On a legged rover wheel, the side of each leg that pushes when the rover brakes or reverses needs something that bites on stone edges between the feet.

The part lies on the outer face of a leg's rib. Measure from the leg's tip, where the foot's plate lies on it, inward along the rib; a small lug beside that plate stands 2 mm farther out and doesn't count. The rib is 15 mm wide and 4.5 mm thick, and its face is straight for 44 mm. Leave the first 5 mm free, because the foot's tread overhangs there. Nothing limits the height up to 45 mm above the rib.

A stone can load the part with 90 N, mostly toward the rib. Expect sharp lava, dust and sun. It will wear, so it must be replaceable on site without special tools. Ten a year.

Grip on stone and cheap replacement decide this one: natural rubber, cut as a flat profile from 25 mm plate. No mould is needed for ten pieces.

The profile is a wedge on a 36 mm base, from 6 to 42 mm along the rib, so it rests wholly on the straight face. It rises 33 mm. The steep side faces the leg's tip and catches an edge; the long slope behind props it. Over the 15 mm rib, 90 N press with only 90/(36 × 15) = 0.17 MPa.

In front of the steep side is a low ledge with a 3 mm notch. A 2.5 mm cable tie lies in the notch and round the rib, over 4 mm of rubber, and cannot creep along the toe. Along the smooth rib, only friction holds the two. At about 0.5 for rubber on dry acetal, a press of 80 N toward the rib holds 0.5 × 80 = 40 N along it, which together make the 90 N load. The tie's pull adds a little, and dust takes some away. An edge that pushes harder on the steep side can slide the toe toward the hub: look after each run over stones, and if it has moved, set it back with a new tie. A worn toe comes off with a pair of cutters.

The model, in FreeCAD:

```python
"""Toe."""

import FreeCAD as App
import Part
from FreeCAD import Vector

TREAD_W = 25
TOE_L, TOE_H, TOE_AT, TOE_LEDGE = 36, 33, 6, 4
TIE_W = 2.5


def make_toe():
    """x runs from the leg's tip along the rib. The tie lies in the notch of the ledge."""
    notch = (TOE_AT + 2.5, TOE_AT + 3 + TIE_W)
    corners = [(TOE_AT, 0), (TOE_AT + TOE_L, 0), (TOE_AT + TOE_L, 2), (TOE_AT + 14, TOE_H), (TOE_AT + 12, TOE_H), (notch[1] + 1, TOE_LEDGE + 2),
               (notch[1], TOE_LEDGE), (notch[0], TOE_LEDGE), (notch[0] - 0.5, TOE_LEDGE + 2), (TOE_AT, TOE_LEDGE + 2)]
    points = [Vector(x, y, -TREAD_W / 2) for x, y in corners]
    outline = Part.Face(Part.makePolygon(points + points[:1]))
    return outline.extrude(Vector(0, 0, TREAD_W))


result = make_toe()
Part.show(result)
```
